Design the housing at the end of a palletizing robot's arm. It hangs from a horizontal pivot and carries the tool's turning drive. Datum: the middle of the pivot.

- Pivot: a journal at each side, 110 mm spigot, flange seated at ±180 mm with 14 M8 on a 132 mm circle. The forearm between them is 266 mm wide.
- Tool axis vertical, 300 mm ahead. Its reducer has a 244 mm body and bolts on from below at 220 mm under the pivot, with 16 M8 on a 268 mm circle.
- The motor stands upright 420 mm ahead, seated 95 mm under the pivot: 110 mm spigot, four M8 on 145 mm. A spur stage in oil joins it to the reducer.
- A levelling rod's fork, 84 mm between its cheeks, grips a lever 470 mm ahead and 330 mm up, 150 mm to the left, with up to 40 kN. Its pin turns in two taper roller bearings, 40 x 80 x 19.75 mm.
- The tool pulls down with 25 kN in a crash.
- Cables enter from both sides. Those for the tool go down through a 70 mm tube on the tool axis, which turns with the tool. It comes up through the motor's deck in a 70 x 90 x 10 mm shaft seal and carries a slip ring, held to the deck by one M6.
- Also screwed on: cable clamps, with one M8 on the right and two on the left; a zeroing gauge's holder on the right of the reducer, with two M6 and two 4 mm dowels.
- As light as possible; hosed down; 200 a year.

An open bowl answers most of this list. The motor stands inside it, within reach from above, while the deck under it closes the gear room. Side windows let the cables in.

The bowl's rear lip stands about 7 mm above the deck, and alone would keep the hose's water round the motor's foot and over the cable tube's seal. So a groove 20 mm wide and 5 mm deep is milled in the deck along the middle, from the seal's seat back and out through the lip. Its floor, 97 mm under the pivot, is level with the seal's top and 2 mm below the motor's seat, which opens into the seal's.

Aluminium A356 keeps the far end of the arm light. The shape, with its bowl, horn and ears, is one for sand casting with cores; 200 a year would not carry a die this large.

Walls are 22 mm in front, thinning to about 16 mm where they meet the deck, and about 30 mm at the sides. Two ears, 42 mm thick, hold the journals and leave 5 mm to the forearm on each side. A 30 x 60 mm rib runs from the neck to each ear, so the tool's pull goes straight to the pivot.

A horn on one side rises to the levelling rod and ends in an eye 70 mm wide, bored for a bearing at each face.

The reducer's bore, motor deck, ears and horn are milled. Drilling is done in a jig.

The model, in CadQuery:

```python
"""Wrist housing. The origin is the middle of the pivot; X points ahead, Y up and Z along the pivot to the right."""

import math
import cadquery as cq

WRIST_OUT = 300
FRONT_LEVER = (470, 330)
ROD_PLANE = -150
HAND_BODY = 122
HAND_CASE_SCREWS = (16, 8, 134)
MOTOR_SPIGOT, MOTOR_REACH, MOTOR_CIRCLE = 110, 50, 145
SPIGOT_DEEP = 5
HAND_GEARS = (2, 30, 90, 0)  # module, pinion, wheel, toward
GEAR_WIDE = 22
GEAR_TAIL = 9
FINE = 1.5
STOCK = 3
HAND_FACE, HAND_DECK = -220, -95
EAR_IN = 135
EAR_OUT = 180
EAR_R = 88
JOURNAL_SCREWS = (14, 8, 66)
EYE_R = 62
TONGUE = 35
ROD_BEARING = (40, 80, 19.75)
ROD_SHOULDER = 6
ROD_SEAT = ROD_BEARING[1] - 0.06
JOURNAL_D = 110
HAND_DOWEL = (8, 20)
HOLDER_DOWEL = (4, 20)
FLIP, UP = cq.Location((0, 0, 0), (1, 0, 0), 180), cq.Location((0, 0, 0), (1, 0, 0), -90)
RISING = cq.Plane((0, 0, 0), (0, 1, 0), (0, 0, 1))
PITCH = {3: 0.5, 4: 0.7, 5: 0.8, 6: 1, 8: 1.25, 10: 1.5, 12: 1.75, 16: 2, 20: 2.5, 24: 3}


def polar(r, angle):
    return r * math.cos(math.radians(angle)), r * math.sin(math.radians(angle))


def pos(x=0, y=0, z=0):
    return cq.Location(cq.Vector(x, y, z))


def spin(angle):
    return cq.Location((0, 0, 0), (0, 0, 1), angle)


def right(x, y, z):
    return pos(x, y, z)


def left(x, y, z):
    return pos(x, y, z) * FLIP


def lift(z):
    return pos(0, 0, z)


def circle_of(at, count, r, start=0.5):
    return [at * pos(*polar(r, 360 * (k + start) / count)) for k in range(count)]


def pinion_at(stage):
    module, pinion, wheel, toward = stage
    return polar(module * (pinion + wheel) / 2, toward)


def outline(*corners):
    """A sketch through corners (x, y) or (x, y, corner radius)."""
    area = sum(a[0] * b[1] - b[0] * a[1] for a, b in zip(corners, corners[1:] + corners[:1]))
    points = [c[:2] for c in corners[:: 1 if area > 0 else -1]]
    sketch = cq.Sketch().polygon(points + points[:1])
    for x, y, r in (c for c in corners if len(c) == 3):
        sketch = sketch.reset().vertices(cq.selectors.NearestToPointSelector((x, y, 0))).fillet(r)
    return sketch.reset()


def turned(*corners, at=pos()):
    """Revolves the corners (r, z) about the Z of a place."""
    return cq.Workplane("XZ").placeSketch(outline(*corners)).revolve(360, (0, 0), (0, 1)).val().moved(at)


def rod(d, z0, z1, at=pos()):
    return cq.Solid.makeCylinder(d / 2, z1 - z0).moved(at * lift(z0))


def boss(at, d, high):
    """A cast boss with its draft and stock, under a face that is milled at the place."""
    return cq.Solid.makeCone(d / 2 + min(high / 3, 10), d / 2, high + STOCK).moved(at * lift(-high) * spin(40))


def lead_in(high):
    return 1 if high > 10 else 0.5


def seat(at, d, high, fits=False):
    """The room milled away above a seat."""
    r, lead = d / 2, lead_in(high)
    side = [(r, high - lead), (r + lead, high)] if fits else [(r, high)]
    return turned((0, 0), (r, 0), *side, (0, high), at=at)


def drilled(places, d, deep):
    """Plain holes with a flat end."""
    cutter = turned((0, 0), (d / 2, 0), (d / 2, -deep), (0, -deep))
    return cq.Compound.makeCompound([cutter.moved(place) for place in places])


def threaded(places, d, deep, fine=None):
    """Tapped holes, with the core drilled on past the thread."""
    r, pitch = d / 2, fine or PITCH[d]
    core, bottom = r - pitch / 2, deep + 3 * pitch
    cutter = turned((0, 0), (r, 0), (r, -deep), (core, -deep), (core, -bottom), (0, -bottom - 0.6 * core))
    return cq.Compound.makeCompound([cutter.moved(place) for place in places])


def tapped(at, screws, deep):
    count, size, r = screws
    return threaded(circle_of(at, count, r), size, deep)


def dowel_holes(places, dowel):
    return drilled(places, dowel[0], dowel[1] / 2 + 2)


def section(x, y0, y1, z0, z1, above, below, mid):
    """A cast outline across X, widest at the parting mid and drafted from it; above and below say how full it is (2 an ellipse, 6 nearly square)."""
    y, half, edges = (y0 + y1) / 2, (y1 - y0) / 2, []
    for high, power in ((z1 - mid, above), (z0 - mid, below)):
        lean = min(0.035 * abs(high), 0.6 * half)
        turns = [k * math.pi / 400 for k in range(401)]
        rise = [math.sin(t) ** (2 / power) if 0 < k < 400 else 0 for k, t in enumerate(turns)]
        fine = [(x, y + (half - lean * r) * math.copysign(abs(math.cos(t)) ** (2 / power), math.cos(t)), mid + high * r) for t, r in zip(turns, rise)]
        run = [0]
        for a, b in zip(fine, fine[1:]):
            run.append(run[-1] + math.dist(a, b))
        fine = [cq.Vector(*p) for p in fine]
        points, i = [fine[0]], 0
        for k in range(1, 12):
            s = run[-1] * k / 12
            while run[i + 1] <= s:
                i += 1
            points.append(fine[i] + (fine[i + 1] - fine[i]) * ((s - run[i]) / (run[i + 1] - run[i])))
        points.append(fine[-1])
        ways = [cq.Vector(0, -lean, way * high).normalized() * (run[-1] / 12) for way in (1, -1)]
        edges.append(cq.Edge.makeSpline(points, tangents=ways, parameters=list(range(13)), scale=False))
    return cq.Wire.assembleEdges(edges)


def even(rows, count):
    """Rows at even steps, on curves through the given ones that never overshoot."""
    steps = [math.hypot(b[0] - a[0], max(abs(v - u) for u, v in zip(a[1:5], b[1:5]))) for a, b in zip(rows, rows[1:])]
    rates = [[(v - u) / h for u, v in zip(a, b)] for a, b, h in zip(rows, rows[1:], steps)]
    slopes = [rates[0], *([2 * p * q / (p + q) if p * q > 0 else 0 for p, q in zip(a, b)] for a, b in zip(rates, rates[1:])), rates[-1]]
    out = []
    for i in range(count):
        s, k = i * sum(steps) / (count - 1), 0
        while k < len(steps) - 1 and s > steps[k]:
            s, k = s - steps[k], k + 1
        t, h = s / steps[k], steps[k]
        out.append([(1 + 2 * t) * (1 - t) ** 2 * a + t * (1 - t) ** 2 * h * p + t * t * (3 - 2 * t) * b + t * t * (t - 1) * h * q
                    for a, b, p, q in zip(rows[k], rows[k + 1], slopes[k], slopes[k + 1])])
    return out


def body(rows, at):
    """A smooth solid along the X of a plane through rows (x, y0, y1, z0, z1, above, below, mid)."""
    return cq.Solid.makeLoft([section(*row).moved(cq.Location(at)) for row in even(rows, 32)])


def upright(rows):
    """The same along Y, through rows (y, x0, x1, z0, z1, above, below, mid)."""
    return body([(y, -x1, -x0, *rest) for y, x0, x1, *rest in rows], RISING)


def eye(at, r, half, edge=10):
    return turned((0, -half - STOCK), (r - half / 30, -half - STOCK, edge), (r, 0), (r - half / 30, half + STOCK, edge), (0, half + STOCK), at=at)


def tongue_seats(x, y):
    """Both faces and both bearing seats of the tongue in a rod's fork."""
    seats = []
    for side in (right(x, y, ROD_PLANE), left(x, y, ROD_PLANE)):
        seats += [seat(side * lift(TONGUE), 2 * EYE_R + 16, 30), seat(side * lift(ROD_SHOULDER), ROD_SEAT, TONGUE - ROD_SHOULDER, True)]
    return seats


def ear_seats(at):
    return [seat(at, 2 * EAR_R + 4, STOCK + 3), seat(at * lift(EAR_IN - EAR_OUT - STOCK - 1), JOURNAL_D, EAR_OUT - EAR_IN + STOCK + 1, True)]


BOWL = [(y, -half, half, WRIST_OUT - back, WRIST_OUT + front, ahead, behind, WRIST_OUT) for y, half, back, front, ahead, behind in (
    (HAND_FACE - STOCK, 148, 148, 148, 2, 2), (-190, 149, 149, 153, 2, 2), (-145, 158, 178, 188, 2.05, 2.4), (-105, 167, 250, 220, 2.1, 3.6), (-65, 173, 318, 247, 2.2, 6),
    (0, 179, 345, 281, 2.25, 7), (70, 184, 345, 305, 2.3, 7), (150, 188, 330, 320, 2.4, 7), (230, 190, 310, 312, 2.5, 7), (330, 186, 300, 262, 2.6, 7))]
BOWL_PLANE = cq.Plane((0, 0, 0), (0, 1, 0), (1, 0, 0))
BOWL_WALL = 22
EAR_RIB = (190, -172, 62), (14, -52, 156)  # from the neck to each ear
HORN = [(130, 420, 540, -150, -125, 3, 3, -138), (200, 350, 570, -181, -124, 4, 4, -150), (270, 385, 555, -181, -121, 5, 5, -150), (340, 418, 524, -180, -120, 5, 5, -150)]
HAND_AT = pos(WRIST_OUT, HAND_FACE, 0) * UP * FLIP
HAND_MOTOR_AT = pos(WRIST_OUT + pinion_at(HAND_GEARS)[0], HAND_DECK, 0) * UP * spin(90)
EARS = [right(0, 0, EAR_OUT), left(0, 0, -EAR_OUT)]
BRACKET_AT = left(150, 18, -184)
BRACKET_SCREWS = [pos(0, y) for y in (34, 60)]
WRIST_CLAMPS = [right(150, -36, 184), *[BRACKET_AT * at for at in BRACKET_SCREWS]]
WRIST_PLUGS = [pos(WRIST_OUT - 40, HAND_DECK + STOCK, z) * UP for z in (-72, 72)]
HOLDER_AT = right(WRIST_OUT, -197, 152)
HOLDER_SCREWS, HOLDER_DOWELS = [pos(x, 5) for x in (-10, 10)], [pos(x, -8) for x in (-11, 11)]
UNION_AT, UNION_FOOT = pos(WRIST_OUT, HAND_DECK + STOCK, 0) * UP, pos(0, -62)
DRAIN_WIDE, DRAIN_FLOOR = 20, HAND_DECK - 2  # level with the top of the cable tube's seal
HAND_WHEEL = HAND_FACE - HAND_DECK + MOTOR_REACH - GEAR_WIDE
GEAR_FACE = seat(HAND_AT * lift(HAND_WHEEL - GEAR_TAIL - 0.3), 112, 7)
WRIST_SEATS = [seat(HAND_AT, 310, STOCK), seat(HAND_AT * lift(-58), 2 * HAND_BODY, 58, True), GEAR_FACE,
               seat(HAND_MOTOR_AT, 172, STOCK + 12), seat(HAND_MOTOR_AT * lift(-SPIGOT_DEEP), MOTOR_SPIGOT, SPIGOT_DEEP, True), seat(pos(WRIST_OUT, HAND_DECK - 12, 0) * UP, 90, 12 + STOCK, True),
               *ear_seats(EARS[0]), *ear_seats(EARS[1]),
               *tongue_seats(*FRONT_LEVER), *[seat(at, 40, STOCK) for at in WRIST_CLAMPS], seat(HOLDER_AT, 58, STOCK + 1)]
WRIST_HOLES = [tapped(HAND_AT, HAND_CASE_SCREWS, 19), *[tapped(at, JOURNAL_SCREWS, 20) for at in EARS], threaded(circle_of(HAND_MOTOR_AT, 4, MOTOR_CIRCLE / 2), 8, 16),
               threaded(WRIST_CLAMPS, 8, 16), threaded(WRIST_PLUGS, 16, 26, FINE), threaded([HOLDER_AT * at for at in HOLDER_SCREWS] + [UNION_AT * UNION_FOOT], 6, 15),
               dowel_holes([HAND_AT * pos(-HAND_CASE_SCREWS[2], 0)], HAND_DOWEL), dowel_holes([HOLDER_AT * at for at in HOLDER_DOWELS], HOLDER_DOWEL)]


def wrist_casting():
    rims = [(-230, ((-120, 40), (20, 82), (180, 152), (330, 238), (450, 300), (720, 215))), (0, ((-120, 40), (20, 78), (180, 118), (330, 170), (450, 205), (720, 175))),
            (230, ((-120, 40), (20, 78), (180, 104), (330, 134), (450, 160), (720, 160)))]
    wrist = cq.Workplane(obj=body(BOWL, BOWL_PLANE))
    for side in (-1, 1):
        neck, ear = (cq.Vector(x, y, side * z) for x, y, z in EAR_RIB)
        along = ear - neck
        rib = cq.Sketch().rect(30, 60).vertices().fillet(14).reset()
        wrist = wrist.union(cq.Workplane(cq.Plane(neck, along.cross(cq.Vector(0, 1, 0)), along)).placeSketch(rib).extrude(along.Length))
    inside = [(HAND_DECK + STOCK, -130, 130, 60, 512, 2.6, 4, WRIST_OUT), *[(y, y0 + BOWL_WALL + 8, y1 - BOWL_WALL - 8, -20, x1 - BOWL_WALL, *rest) for y, y0, y1, x0, x1, *rest in BOWL[5:-1]], (350, -156, 156, -20, 530, 2.6, 7, WRIST_OUT)]
    wrist = wrist.cut(body(inside, BOWL_PLANE))
    tops = []
    for z, rim in rims:
        curve = cq.Edge.makeSpline([cq.Vector(*p, z) for p in rim], parameters=list(range(len(rim))))
        corners = [cq.Vector(*p, z) for p in (rim[-1], (720, 420), (-120, 420), rim[0])]
        tops.append(cq.Wire.assembleEdges([curve, *[cq.Edge.makeLine(a, b) for a, b in zip(corners, corners[1:])]]))
    wrist = wrist.cut(cq.Solid.makeLoft(tops))
    wrist = wrist.union(upright(HORN))
    wrist = wrist.union(eye(pos(*FRONT_LEVER, ROD_PLANE) * spin(90), EYE_R, TONGUE))
    for at in EARS:
        wrist = wrist.union(turned((0, -60), (EAR_R + 3, -60), (EAR_R, STOCK, 8), (0, STOCK), at=at * spin(180)))
    wrist = (
        wrist
        .cut(cq.Workplane("XY").placeSketch(outline((-140, -97), (102, -97, 96), (102, 30), (190, 170), (-140, 170))).extrude(EAR_IN + 3, both=True))
        .cut(cq.Workplane("XY", origin=(0, 0, -90)).placeSketch(outline((158, 12, 8), (300, -4, 200), (388, 18, 50), (428, 140, 14), (320, 108, 300), (158, 42, 10))).extrude(-130))
        .cut(cq.Workplane("XY", origin=(0, 0, 90)).placeSketch(outline((180, -10, 16), (380, -10, 30), (410, 96, 20), (180, 56, 16))).extrude(130))
    )
    for at in WRIST_CLAMPS:
        wrist = wrist.union(boss(at, 30, 24))
    wrist = wrist.union(boss(HOLDER_AT, 40, 12))
    wrist = wrist.cut(rod(104, -200, 200))
    # gear room
    wrist = wrist.cut(turned((0, 20), (HAND_BODY - STOCK, 20), (HAND_BODY - STOCK, -58), (140, -74, 8), (142, -100, 8), (38, -100), (38, -140), (0, -140), at=HAND_AT))
    wrist = wrist.cut(rod(72, -66, 10, HAND_MOTOR_AT))
    return wrist.cut(rod(70, -220, -80, pos(*FRONT_LEVER)))


wrist = wrist_casting()
for room in WRIST_SEATS:
    wrist = wrist.cut(room)
# The bowl's drain, from the seal's seat out through the rear lip
wrist = wrist.cut(cq.Workplane("XY", origin=(0, DRAIN_FLOOR, 0)).rect(WRIST_OUT, 20, centered=False).extrude(DRAIN_WIDE / 2, both=True))
for holes in WRIST_HOLES:
    wrist = wrist.cut(holes)

result = wrist
```
